Design the arm that a robot's wrist drive uses to push a link. The link moves an equal lever at the hand, so both turn alike.

Origin: the centre of the drive's output face, z into the drive.
- Output: a 24 mm flange with four M2.5 threads on a 19 mm circle, 45 degrees off the axes, and a 2.5 mm dowel at y = -9.5. The fixed housing round it lies at z = 3.
- The link turns on an M5 shoulder screw at y = 20, threaded 6 mm into this piece.
- The link runs 0.5 mm off this piece's outer face, and crosses the flange's screws at full swing.
- Swing: 55 degrees either way from square to the link. Peak 6 N m, so 6 / (0.020 × cos 55°) = 523 N in the link.
- 200 a year.

A flat crank with accurate holes from two sides is a short milling job in 7075-T6.

It is 6.5 mm thick. Of this, 2 mm reach round the flange as a rim, in a recess 24.06 mm across that centres the crank, and still leave 1 mm to the fixed housing. The other 4.5 mm are a 2 mm floor under the screw heads and 2.5 mm to sink them. They must be flush because the link passes over them.

The outline is a 14 mm radius round the hub, just outside that recess, drawn in to 5 mm round the link's screw. The M5 thread runs through the full 6.5 mm, enough for the screw's 6. Beside it the metal is about 31 mm², so 523 N gives 17 MPa. The dowel's hole fixes the crank's angle on the flange. The outer rim is chamfered by 1 mm.

The part in build123d (millimetres):

```python
"""Wrist crank."""

import math
from dataclasses import dataclass
from types import SimpleNamespace
from build123d import *

PILOT = 0.06  # play of a pilot
CLOSE = 0.02  # play of the pilots that centre fine-toothed gearing, and of a dowel in its loose hole
CLEARANCE = {2: 2.4, 2.5: 2.9, 3: 3.4, 4: 4.5, 5: 5.5, 6: 6.6}
HEAD = {2: 3.8, 2.5: 4.5, 3: 5.5, 4: 7, 5: 8.5, 6: 10}  # ISO 4762
COUNTERBORE = {2: 4.2, 2.5: 5, 3: 6, 4: 8, 5: 9, 6: 11}
LENGTHS = (4, 5, 6, 8, 10, 12, 14, 16, 18, 20, 22, 25, 28, 30, 35, 40, 45, 50)
UP = (Align.CENTER, Align.CENTER, Align.MIN)
HUB_PILOT = 2  # the output flange enters its link this far
CAP_Z = 3  # front of the bearing cap
POST, WAVE = 3.2, 0.8  # from end shield to driver board, and the working height of the rotor's wave washer
BOARD_T = 1.6
COVER_WALL = 1.4
SPIGOT = 2
SEALS = {6: (10, 2), 8: (12, 3), 10: (14, 3), 12: (18, 3)}
CLAMP_T = 5  # the plate behind the hip roll bearing's inner ring
SUN_SHANK_L = 34


@dataclass(frozen=True)
class Size:
    """One frame size of the actuator family. A circle is (screw, count, pitch diameter), a bearing (bore, outside, width)."""

    name: str
    body: float
    flange: float
    mount: tuple  # flange to the fixed link
    case: tuple  # cap, gear case and ring to the motor housing
    out: tuple  # moving link to the output flange
    boss: tuple  # a bought reducer to the output flange
    roller: tuple
    ball: tuple
    hub: tuple  # diameter and thickness of the output flange
    gear: tuple  # pitch diameter and width of the ring, length of the set
    motor: tuple  # outside, stack, end winding, air gap diameter, rotor bore
    tube: float  # cable tube, 0.5 wall
    ratio: float
    torque: tuple  # of the motor: rated and peak, N m
    board: str
    frame: str  # the size whose motor and cover it uses
    ring: float  # outside of the reducer's fixed ring
    centre: float  # bore of the reducer's boss
    shoulder: float  # the shoulder behind the output bearing's inner ring
    dowels: tuple  # in the output and in the mounting flange
    limit: tuple  # of the gearing: average torque and repeated peak in N m, input rpm, efficiency
    bolted: tuple = ()  # an output bearing with screw holes in both rings: roller circle, static rating in kN
    nose: tuple = ()  # an output bearing in a housing wider than the motor: that housing's diameter and its screws

    flanged = property(lambda s: bool(s.bolted) and s.roller[1] == s.flange)  # the mounting screws pass through the bearing
    z_roller = property(lambda s: CAP_Z if s.bolted else s.hub[1] + (3 if s.nose else 0.5))  # before a wide bearing the output's threads are blind
    z_race = property(lambda s: s.z_roller + s.roller[2])
    z_boss = property(lambda s: s.z_race + (CLAMP_T if s.nose else 0))
    z_web = property(lambda s: s.z_boss + s.gear[2])
    z_ring = property(lambda s: s.z_web - s.gear[1])
    z_front = property(lambda s: CAP_Z + math.ceil(s.mount[0]) if s.flanged else s.z_ring - 4)  # the two faces of the mounting flange
    z_back = property(lambda s: s.z_web + 2.5)
    z_case = property(lambda s: max(s.z_ring - 5, s.z_boss + SPIGOT + s.case[0] + 0.5) if s.flanged or s.nose else CAP_Z + s.case[0])  # under the heads of the case screws
    z_ball = property(lambda s: s.z_web + 1.4)
    z_seal = property(lambda s: s.z_ring - SEALS[s.tube][1] - 0.2 if s.boss else s.z_web + SUN_SHANK_L + 1)
    z_stack = property(lambda s: s.z_web + s.ball[2] + 1 + s.motor[2])
    z_rear_ball = property(lambda s: s.z_stack + s.motor[1] + 0.5)
    z_end = property(lambda s: s.z_stack + s.motor[1] + max(s.motor[2] + 3, s.ball[2] + 1.5) + WAVE)
    z_board = property(lambda s: s.z_end + POST)
    z_top = property(lambda s: s.z_board + BOARD_T)
    z_cover = property(lambda s: s.z_top + BOARDS[s.board].room + COVER_WALL)
    coil_r = property(lambda s: min(s.motor[0] / 2 - 2, (s.case[2] - s.case[0]) / 2 - 1.5))
    gear_room = property(lambda s: s.gear[0] / 2 + (1.5 if s.ratio == 7 else 0.8))
    case_bore = property(lambda s: s.case[2] + HEAD[s.case[0]] + 1.5)
    wave_bore = property(lambda s: s.ball[0] - 1)
    nose_d = property(lambda s: s.nose[0] if s.nose else s.body)
    boss_d = property(lambda s: s.shoulder if s.bolted else s.boss[2] + 2 * s.boss[0] if s.nose else s.roller[0] + 3)
    race_pilot = property(lambda s: s.case_bore if s.flanged or s.nose else s.case[2] - 2 * s.case[0])


SIZE_11 = Size("11", 41, 52, (2.5, 4, 46.5), (2, 6, 35), (2.5, 4, 19), (2, 6, 11.5), (15, 26, 5), (10, 19, 5), (24, 6.5), (28, 5, 13), (36, 8, 3.5, 22, 15), 6, -100, (0.07, 0.2), "36", "11",
               ring=40, centre=8, shoulder=18, dowels=(2.5, 2.5), limit=(5.9, 7.3, 8500, 0.7))
SIZE_25 = Size("25", 85, 112, (4, 6, 104), (4, 12, 75), (5, 6, 49), (5, 8, 30), (50, 80, 13), (17, 26, 5), (59, 9), (63.5, 10, 32), (80, 18, 5, 52, 41), 12, -80, (1.73, 5.2), "66", "25",
               ring=85, centre=20, shoulder=57, dowels=(5, 3), limit=(113, 178, 5600, 0.75), nose=(96, (3, 12, 89)))  # 20.9 kN: bears a tilt of 669 N m; hip pitch and the weight give 343
SIZE_130 = Size("130", 130, 150, (5, 8, 140), (4, 8, 120), (5, 6, 76), (), (90, 106, 8), (20, 32, 7), (100, 9), (108, 12, 14.5), (125, 26, 5, 98, 84), 10, 7, (10, 38), "112", "130",
                ring=130, centre=0, shoulder=94, dowels=(5, 4), limit=(70, 250, 1500, 0.95))
BOARDS = {
    "36": SimpleNamespace(d=36, hole=7, screw_r=15, screws=(0, 180), screw=2, lead_r=13.3, leads=(206, 218, 230), lead=0.8, socket_r=13, window=14, room=5, pad=()),
    "46": SimpleNamespace(d=46, hole=9, screw_r=19.7, screws=(0, 180), screw=2.5, lead_r=17.9, leads=(204, 215, 226), lead=1, socket_r=16, window=17, room=5.4, pad=()),
    "66": SimpleNamespace(d=66, hole=13, screw_r=29.5, screws=(0, 180), screw=2.5, lead_r=27.2, leads=(204, 215, 226), lead=1.6, socket_r=22, window=25, room=7, pad=(15, 25, 36)),
    "112": SimpleNamespace(d=112, hole=11, screw_r=42, screws=(45, 135, 225, 315), screw=3, lead_r=52, leads=(168, 180, 192), lead=2.6, socket_r=30, window=28, room=9.5, pad=(31, 48, 24)),
}
HIP_FLOOR = 6
WRIST_CRANK = 20


def belt(*wheels):
    """The face inside a belt laid anticlockwise round (x, y, r): a negative r is a hollow, none a sharp corner."""
    wheels, runs, edges = [(Vector(w[:2]), w[2] if len(w) > 2 else 0) for w in wheels], [], []
    for (a, ra), (b, rb) in zip(wheels, wheels[1:] + wheels[:1]):
        normal = math.degrees(math.atan2((b - a).Y, (b - a).X) - math.acos((ra - rb) / (b - a).length))
        runs.append(normal)
        edges.append(Edge.make_line(a + polar(ra, normal), b + polar(rb, normal)))
    for (centre, r), arrive, leave in zip(wheels, runs[-1:] + runs[:-1], runs):
        wrap = (leave - arrive) % 360 if r > 0 else -((arrive - leave) % 360)
        if r:
            edges.append(Edge.make_three_point_arc(*(centre + polar(r, arrive + wrap * k / 2) for k in range(3))))
    face = Face(Wire(edges))
    return face if face.normal_at().Z > 0 else -face


def prism(along, face, start, end, mode=Mode.ADD):
    """Extrudes a face drawn as (y, z) along "x", as (x, z) along "y" or as (x, y) along "z"."""
    plane, unit = {"x": (Plane.YZ, Vector(1, 0, 0)), "y": (Plane.XZ, Vector(0, 1, 0)), "z": (Plane.XY, Vector(0, 0, 1))}[along]
    extrude(Pos(unit * start) * (plane * face), end - start, dir=unit, mode=mode)


def break_edge(part, along, end, size):
    """Chamfers the rim of the first (0) or last (-1) face along an axis."""
    chamfer([e for f in part.faces().filter_by(along).group_by(along)[end] for e in f.outer_wire().edges()], size)


def polar(r, angle, z=0):
    return Vector(r * math.cos(math.radians(angle)), r * math.sin(math.radians(angle)), z)


FLIP = Rot(0, 180, 0)


def ring_of(circle, z=0, start=None):
    """The places of a bolt circle. Circles of four and eight straddle the axes."""
    _, count, pcd = circle
    start = (0 if count == 6 else 180 / count) if start is None else start
    return [Pos(polar(pcd / 2, start + 360 * k / count, z)) for k in range(count)]


def drill(places, d, depth, mode=Mode.SUBTRACT):
    with Locations(*places):
        Cylinder(d / 2, depth, align=UP, mode=mode)


def screw_length(grip, thread):
    """The shortest stock screw that passes the grip and engages this much."""
    return next(n for n in LENGTHS if n >= grip + thread - 1e-6)


def out_floor(s, sunk=True):
    """What a link keeps under the heads of the output screws, and the screws' length."""
    length = screw_length((0.6 if sunk else 1.6) * s.out[0] + HIP_FLOOR * (s is SIZE_25), s.hub[1] - 0.5)
    return length - s.hub[1] + 0.5, length


def plate_t(s, sunk=True):
    """Thickness of a link where it sits on an output flange."""
    return HUB_PILOT + out_floor(s, sunk)[0] + sunk * s.out[0]


def out_dowel(s, z=0):
    return Pos(0, -s.out[2] / 2 - 6 * (s is SIZE_130), z)


def hub_seat(s, at, sunk=True, proud=0, well=None):
    """Pilot recess, screw holes, dowel hole and cable hole of a link that sits on a module's output flange."""
    face, r, rest, floor = at * FLIP, (s.hub[0] + PILOT) / 2, plate_t(s, sunk) - HUB_PILOT + proud, out_floor(s, sunk)[0]
    drill([at], 2 * r, HUB_PILOT)
    drill([face], s.tube + 5, rest)
    drill([face * out_dowel(s)], s.dowels[0] + CLOSE, rest)
    drill([face * p for p in ring_of(s.out)], CLEARANCE[s.out[0]], floor)
    if sunk:
        drill([face * p for p in ring_of(s.out, floor)], well or COUNTERBORE[s.out[0]], rest - floor)


s = SIZE_11
hub = 14
throw = WRIST_CRANK
boss = 5
thread = 5

t = plate_t(s)
with BuildPart() as crank:
    prism("z", belt((0, 0, hub), (0, throw, boss)), HUB_PILOT - t, HUB_PILOT)
    break_edge(crank, Axis.Z, 0, 1)
    hub_seat(s, Pos())
    drill([Pos(0, throw, HUB_PILOT - t)], thread, t)

result = crank.part
```
